Outside each side plate of a chain cutter, a block draws the return axle back to tension the chain and is then clamped in place. Along the tool from its mounting face, the axle's M16 bolt, class 12.9, passes through at any place from 132.5 to 164.5 mm; an M12 screw, 70 mm long, has its head seated at 45 mm and points forward, 13 mm out from the side plate, and a nut on it reaches to 67.8 mm. A jammed chain pulls each side forward with 13 kN. Dust is everywhere, crews adjust it with hand tools, and the year's need is 80.

A plain bar does the job: S355 flat, 40 × 25 mm, sawn to 100 mm, drilled and tapped in a jig. The bolt goes through a 17.5 mm hole. The M12 thread enters from the rear end, 13 mm up, near the middle of the thickness.

The travel sets the rear length. The block ends 64 mm behind the bolt, so with the axle fully back it stands at 68.5 mm, just clear of the nut. With the axle fully forward, the screw's tip at 115 mm still has 14.5 mm of thread. Fully back it enters 46.5 mm, so the hole is 49 mm deep and stops short of the bolt's hole.

Once clamped, friction holds the axle: about 120 kN of bolt pull × 0.15 = 18 kN against 13 kN. The draw screw then only has to set the position.

The model, in FreeCAD:

```python
"""Tension block. The draw screw pulls it back, and the axle bolt then clamps it to the side plate.

The origin is on the bolt's axis, at the side plate's outer face; X points forward along the tool and Z outward.
"""

import FreeCAD as App
import Part
from FreeCAD import Vector

CLEAR = {5: 5.5, 6: 6.6, 8: 9, 10: 11, 12: 13.5, 16: 17.5}  # ISO 273 clearance holes
TENSIONER, TENSIONER_T, DRAW_Z, DRAW_DEPTH = (-64, 36, 40), 25, 13, 49  # rear, front, height

rear, front, high = TENSIONER
block = Part.makeBox(front - rear, high, TENSIONER_T, Vector(rear, -high / 2, 0))
bolt_hole = Part.makeCylinder(CLEAR[16] / 2, TENSIONER_T + 2, Vector(0, 0, -1))
draw_hole = Part.makeCylinder(12 / 2, DRAW_DEPTH, Vector(rear, 0, DRAW_Z), Vector(1, 0, 0))
block = block.cut(bolt_hole).cut(draw_hole)

result = block
Part.show(result)
```
